We need 5,000 a year of the flanged sleeve that clamps a sheave to a keyed shaft indoors. Drawn into the hub it must grip the shaft; the same screws later push it out. From its outer face, the hub's tapered bore begins at about 17 mm, 79.0 mm across, narrows 1 in 16 on the diameter and is 35 mm deep. Three 3/8-16 screws, evenly spaced on a 98.4 mm circle, each pull 21.4 kN into the hub, whose face is plain between them.

The shaft is 38.03 to 38.10 mm across. Its 9.525 mm square key reaches 23.2 mm from the axis and can bring 65 kN sideways. A 5/16-18 set screw, 25.4 mm long, presses on the key with 7.5 kN, 6.35 mm from the outer face, and must stay reachable. The standard flange is 117.5 mm across and the cone under it 79.375 mm; runout may reach 0.1 mm.

The sleeve has to shrink by 0.1 mm and spring back, so it is ductile iron with one 1.2 mm split. The keyway lies opposite, where the wall bends. It is 9.565 mm wide and leaves 0.2 mm over the key, so the 38.13 mm bore lands on the shaft first.

The cone starts at 79.375 mm under the flange. That leaves a gap of about 4.4 mm to the hub when the bore closes on the smallest shaft. Three 11.1 mm holes pass the screws, and three tapped ones between them push on the hub's plain face for release.

The 12.7 mm flange holds the set screw on its mid-plane. An 8.4 mm counterdrill, 18 mm deep, shortens the thread to about 17 mm and leaves 2.15 mm of wall on each side.

Sand casting with a cored bore wastes far less metal than 120 mm bar. Cone and bore are turned in one chucking for runout, the keyway is broached, and the split is sawn last, while the ring's stiffness is no longer needed.

The part in build123d (millimetres):

```python
"""Body."""

import math
from build123d import *

FLANGE_D = 4.625 * IN
FLANGE_T = 0.5 * IN
LENGTH = 2 * IN
CONE_D = 3.125 * IN  # at the flange; the hub's mouth is smaller, so that a gap stays under the flange
TAPER = 1 / 16  # on the diameter, 3/4 in a foot
END_D = CONE_D - TAPER * (LENGTH - FLANGE_T)
ROOT_R = 1.5
RIM_CHAMFER = 0.8
SHAFT_D = 1.5 * IN
BORE_PLAY = 0.03  # slides on a full-size shaft when coated
BORE_D = SHAFT_D + BORE_PLAY
BORE_CHAMFER = 0.4
KEY_W = 3 / 8 * IN
KEY_SIDE_PLAY = 0.04
KEY_TOP_PLAY = 0.2  # so that the bore closes on the shaft and doesn't ride on the key
KEYWAY_W = KEY_W + KEY_SIDE_PLAY
KEY_FLOOR = math.sqrt(SHAFT_D**2 - KEY_W**2) / 2 + KEY_W / 2 + KEY_TOP_PLAY  # from the axis
SPLIT_W = 1.2
RELIEF_END = 30  # from the axis
SAW_D = 125  # the relief's floor is a slitting saw's arc, where a band saw would cut the whole length
SAW_RISE = 25  # from the end face to the saw's centre
SAW_X = math.sqrt((SAW_D / 2)**2 - SAW_RISE**2) - RELIEF_END
SAW_Z = LENGTH + SAW_RISE
BOLT_CIRCLE = 3.875 * IN
BOLTS = 3
BOLT_D = 3 / 8 * IN
PLAIN_D = 11.1
TAPPED_ANGLE = 30  # from the split
PLAIN_ANGLE = -TAPPED_ANGLE
MOUTH_CHAMFER = 0.3  # on the back of the flange
SET_Z = FLANGE_T / 2
SET_D = 5 / 16 * IN
ACCESS_D = 8.4
ACCESS_DEPTH = 18
DRILL_POINT = 118


def bolt_places(angle):
    return PolarLocations(BOLT_CIRCLE / 2, BOLTS, angle)


with BuildPart() as body:
    # Flange, cone and bore
    with BuildSketch(Plane.XZ) as section:
        Polygon((BORE_D / 2, 0), (FLANGE_D / 2, 0), (FLANGE_D / 2, FLANGE_T), (CONE_D / 2, FLANGE_T),
                (END_D / 2, LENGTH), (BORE_D / 2, LENGTH), align=None)
        fillet(section.vertices().sort_by_distance((CONE_D / 2, FLANGE_T))[0], ROOT_R)
        chamfer(section.vertices().sort_by_distance((END_D / 2, LENGTH))[0], RIM_CHAMFER)
        chamfer(section.vertices().group_by(Axis.X)[-1], RIM_CHAMFER)
        chamfer(section.vertices().group_by(Axis.X)[0], BORE_CHAMFER)
    revolve(axis=Axis.Z)

    # Cap screw holes, from the back of the flange
    for angle, d in (PLAIN_ANGLE, PLAIN_D), (TAPPED_ANGLE, BOLT_D):
        with bolt_places(angle), Locations(Rot(X=180)):
            CounterSinkHole(d / 2, d / 2 + MOUTH_CHAMFER, FLANGE_T, counter_sink_angle=90)

    # Set screw hole, counterdrilled from the rim
    rim = Plane((-FLANGE_D / 2, 0, SET_Z), z_dir=(-1, 0, 0))
    with Locations(rim):
        Hole(ACCESS_D / 2, ACCESS_DEPTH)
    with Locations(rim.offset(-ACCESS_DEPTH)):
        CounterSinkHole(SET_D / 2, ACCESS_D / 2, FLANGE_D / 2 - ACCESS_DEPTH, counter_sink_angle=DRILL_POINT)

    # Keyway
    with BuildSketch():
        Rectangle(KEY_FLOOR, KEYWAY_W, align=(Align.MAX, Align.CENTER))
    extrude(amount=LENGTH, mode=Mode.SUBTRACT)

    # Split and relief
    with BuildSketch(Plane.XZ):
        Rectangle(FLANGE_D, LENGTH, align=(Align.MIN, Align.MIN))
        with Locations((SAW_X, SAW_Z)):
            Circle(SAW_D / 2)
    extrude(amount=SPLIT_W / 2, both=True, mode=Mode.SUBTRACT)

result = body.part
```
